In a drone's outrunner motor, a steel ring with magnets turns round a fixed winding. This part joins the ring to the shaft and the propeller. Heights are from the ring's top face.

- Ring: 160 mm outside, with a 157 mm counterbore 7.5 mm deep. Two radial 3 mm pins sit at -3.5 mm.
- Shaft: pressed in, 26.06 mm in diameter, between +18 and +30 mm. A spacer bears on the lower face.
- Propeller hub: lands at +30 mm, on four M6 screws at ±18 by ±18 mm.
- The fixed winding reaches height 0 and radius 70 mm, and must not be touched.
- A fan ring with a 76.6 mm hole fits round the centre. It has three M3 screws at 48 mm radius, and pulls cooling air up through this part.
- Torque peaks at 65 N m, at up to 2,200 rpm.
- Ring and shaft must run true to each other.
- 1,800 a year; outdoor use.

Ring seat and shaft seat must share one axis, so the part is turned from 6061-T6 bar. A 7 mm skirt, 156.94 mm in diameter, centres in the ring's counterbore, and a shoulder sits on its top face. Adhesive holds the joint, and the two pins can carry all the torque: 65 / (2 × 0.0785) = 414 N each.

The disc is 5 mm thick and starts 4 mm above the winding. Six windows between 42 and 74 mm radius are milled out for the air, leaving spokes 10 mm wide. At peak torque each spoke takes 146 N at its outer end. Treated as a cantilever 32 mm long, it sees under 60 MPa.

The 76 mm boss rises to the hub's height and fits the fan's hole. It is hollow below, leaving a 12 mm top that holds both the shaft's seat and the M6 threads. The M3 holes sit on three of the spokes. The finish is anodised.

CAD program (CadQuery, mm):

```python
"""Bell. The ring's top face, the brief's height 0, lies at z = 70; Z points up to the propeller."""

import cadquery as cq

MOTOR_D = 160
CARRIER_TOP = 70
BELL_ROOF = 74
BELL_SHOULDER = 79
BELL_SEAT = 88
BELL_TOP = 100
BELL_WINDOW, BELL_BOSS_D, BELL_SKIRT_D = (42, 74, 10), 76, 157
FAN_SCREW_R = 48
SHAFT_SEAT_D = 26
RING_PIN_D = 3
RING_PIN_Z = 66.5
HUB_SCREWS = [(x, y) for x in (-18, 18) for y in (-18, 18)]


def spoke_windows(inner, outer, spoke, radius, height):
    """Six windows between spokes that lie at 0, 60, ... degrees."""
    windows = cq.Workplane("XY").circle(outer).circle(inner).extrude(height)
    bar = cq.Workplane("XY").rect(2 * outer + 2, spoke).extrude(height)
    for angle in (0, 60, 120):
        windows = windows.cut(bar.rotate((0, 0, 0), (0, 0, 1), angle))
    return windows.edges("|Z").fillet(radius)


BELL_LOW, SKIRT_R = CARRIER_TOP - 7, BELL_SKIRT_D / 2

BELL_SKIRT = [(SKIRT_R - 0.5, BELL_LOW), (SKIRT_R - 0.03, BELL_LOW + 1), (SKIRT_R - 0.03, CARRIER_TOP), (MOTOR_D / 2, CARRIER_TOP),
              (MOTOR_D / 2, BELL_SHOULDER - 0.5)]
BELL_CROWN = [(MOTOR_D / 2 - 0.5, BELL_SHOULDER), (BELL_BOSS_D / 2, BELL_SHOULDER), (BELL_BOSS_D / 2, BELL_TOP - 0.5), (BELL_BOSS_D / 2 - 0.5, BELL_TOP)]
BELL_INSIDE = [(SHAFT_SEAT_D / 2, BELL_TOP), (SHAFT_SEAT_D / 2, BELL_SEAT), (BELL_BOSS_D / 2 - 5, BELL_SEAT), (BELL_BOSS_D / 2 - 5, BELL_ROOF),
               (SKIRT_R - 4, BELL_ROOF), (SKIRT_R - 2.5, BELL_ROOF - 1.5), (SKIRT_R - 2.5, BELL_LOW)]

bell = (
    cq.Workplane("XZ")
    .polyline(BELL_SKIRT + BELL_CROWN + BELL_INSIDE)
    .close()
    .revolve(360, (0, 0, 0), (0, 1, 0))
)
bell = bell.cut(spoke_windows(*BELL_WINDOW, 7, BELL_SHOULDER - BELL_ROOF).translate((0, 0, BELL_ROOF)))

# Threads are left at their major diameter.
bell = (
    bell.copyWorkplane(cq.Workplane("XY", origin=(0, 0, BELL_TOP)))
    .pushPoints(HUB_SCREWS)
    .hole(6)
)
bell = (
    bell.copyWorkplane(cq.Workplane("XY", origin=(0, 0, BELL_SHOULDER)))
    .polarArray(FAN_SCREW_R, 0, 360, 3)
    .hole(3)
)

# Two spring pins carry the ring's torque into the bell.
bell = (
    bell.copyWorkplane(cq.Workplane("YZ", origin=(MOTOR_D / 2, 0, RING_PIN_Z)))
    .pushPoints([(0, 0)])
    .hole(RING_PIN_D)
)

result = bell
```
